- Joins a swing arm to its shaft and ends its 90 degree swing on two fixed stops.
- Datum: shaft axis, arm hanging down.
- Shaft: 16 mm nose, 18.5 mm out of a 27 mm bearing ring; 5 mm key, 2 mm proud; M6 button-head screw with a 22 x 2 mm washer. A fixed cover with a 36 mm hole reaches 5 mm ahead of the ring.
- Stops: pads 62 mm to either side, faces 2 mm above the axis, on posts 25 mm across, centred 17 mm ahead of the ring. Dampers, each for up to 15 J, hold the pads 11 mm higher and brake the swing until they meet the posts. M8 bolts with 6 mm heads and 4 mm lock nuts land on the pads, adjustable by 2 degrees.
- Arm carrier, in front: 24 mm spigot, 2 mm long; four M5 screws at ±19 mm across, 1 and 19 mm below the axis.
- Loads: 11.6 N m of drive; 165 N along the shaft, 700 mm below it.
- Needed: 150 a year.

Two stops at the same height and a 90 degree swing call for two arms at right angles, each with its bolt 62 mm from the axis. The drive's 11.6 / 0.062 = 187 N bends the 16 x 20 mm arms with 8 MPa, and a stuck sprue the plate with about 115,500 / 1,600 = 72. Braking adds to the arms' load, but even a damper's full 15 J over 11 mm, 1,364 N on average, would bend them with only 61, and a peak of twice that force with 121, about half of the 240 at which 6061-T6 may yield.

Each arm's face is 14 mm from the axis line. That leaves room for the 2 mm offset, the bolt's head, the lock nut and 2 mm of adjustment.

The body is 48 mm wide and reaches 42 mm down. Its lower corners sweep a radius of 48.4 mm and pass the posts, which begin at 49.5 mm. A 7 mm hub bridges the cover and bears on the inner ring, so the plate turns 2 mm clear.

The front recess, 24 mm across and 8 mm deep, hides washer and screw and centres the carrier. The part is milled from 6061, then the keyway is broached.

The model, in CadQuery:

```python
"""Stop lever. Two arms at right angles: one lands on each damper's pad. The shaft axis is y, forward; y = 0 is the plate's back, 7 mm ahead of the bearing ring."""

from math import radians, tan
import cadquery as cq


def pair(a, *others):
    return [(side * a, b) for b in others for side in (-1, 1)]


M5, M8 = (5, 0.8), (8, 1.25)
TAP_DRILL = {M5: 4.2}
LEAD = 0.5  # lead-in of bores and shaft ends
UPRIGHT_Y = 14
UPRIGHT_T = 30
BLOCK_T = 48
CARRIAGE_T = 10
CARRIAGE_GAP = 1
BLOCK_Y = UPRIGHT_Y + UPRIGHT_T
CARRIAGE_Y = BLOCK_Y + BLOCK_T + CARRIAGE_GAP
DRUM_L = 60
NOSE_D = 16
KEY_W = 5
KEY_SINK = 3
HOUSING_Y = CARRIAGE_Y + CARRIAGE_T
LEVER_Y, LEVER_T, LEVER_W, LEVER_ARM_FROM, LEVER_ARM_W, LEVER_REACH, LEVER_R = 170, 20, 48, 14, 16, 72, 5.5
HUB_D = 26
PILOT_D = 24
PILOT_DEEP = 8
DAMPER_X = 62
CARRIER_LOW = -42
CARRIER_SCREWS = pair(19, -19, -1)


# The hole tools open at the origin and run along -y.
def drilled(d, depth):
    """Blind holes that end in the drill's point."""
    profile = [(0, 0), (d / 2, 0), (d / 2, -depth), (0, -depth - d / 2 / tan(radians(70)))]
    return cq.Workplane("XY").polyline(profile).close().revolve(360, (0, 0), (0, 1))


def seat(d, depth):
    """Fitted bores with a lead-in."""
    profile = [(0, 0), (d / 2 + LEAD, 0), (d / 2, -LEAD), (d / 2, -depth), (0, -depth)]
    return cq.Workplane("XY").polyline(profile).close().revolve(360, (0, 0), (0, 1))


def tapped(thread, depth):
    """Blind threads, drilled three pitches deeper."""
    thread_hole = cq.Workplane("XZ").circle(thread[0] / 2).extrude(depth)
    return drilled(TAP_DRILL[thread], depth + 3 * thread[1]).union(thread_hole)


HUB_L = LEVER_Y - HOUSING_Y - DRUM_L
KEYWAY_TO = NOSE_D / 2 + KEY_W - KEY_SINK + 0.3

half, a, b = LEVER_W / 2, LEVER_ARM_FROM, LEVER_ARM_FROM + LEVER_ARM_W
outline = [(-half, CARRIER_LOW), (half, CARRIER_LOW), (half, a), (LEVER_REACH, a), (LEVER_REACH, b), (b, b), (b, LEVER_REACH), (a, LEVER_REACH), (a, half), (-half, half)]
inner_corners = [(half, a), (b, b), (a, half)]

lever = (
    cq.Workplane("XZ")
    .polyline(outline)
    .close()
    .extrude(-LEVER_T)
    .edges("|Y")
    .filter(lambda e: (round(e.Center().x, 3), round(e.Center().z, 3)) in inner_corners)
    .fillet(LEVER_R)
)
lever = lever.union(cq.Workplane("XZ").circle(HUB_D / 2).extrude(HUB_L))

lever = lever.cut(seat(NOSE_D, HUB_L + LEVER_T).rotate((0, 0, 0), (0, 0, 1), 180).translate((0, -HUB_L, 0)))
lever = lever.cut(seat(PILOT_D, PILOT_DEEP).translate((0, LEVER_T, 0)))

keyway = (
    cq.Workplane("XY", origin=(0, -HUB_L, 0))
    .box(KEYWAY_TO, HUB_L + LEVER_T - PILOT_DEEP, KEY_W, centered=(False, False, True))
)
lever = lever.cut(keyway)

for x, z in CARRIER_SCREWS:
    lever = lever.cut(tapped(M5, 11).translate((x, LEVER_T, z)))

# stop bolt holes, one through each arm
lever = lever.cut(cq.Workplane("XY", origin=(DAMPER_X, LEVER_T / 2, a)).circle(M8[0] / 2).extrude(LEVER_ARM_W))
lever = lever.cut(cq.Workplane("YZ", origin=(a, LEVER_T / 2, DAMPER_X)).circle(M8[0] / 2).extrude(LEVER_ARM_W))

result = lever
```
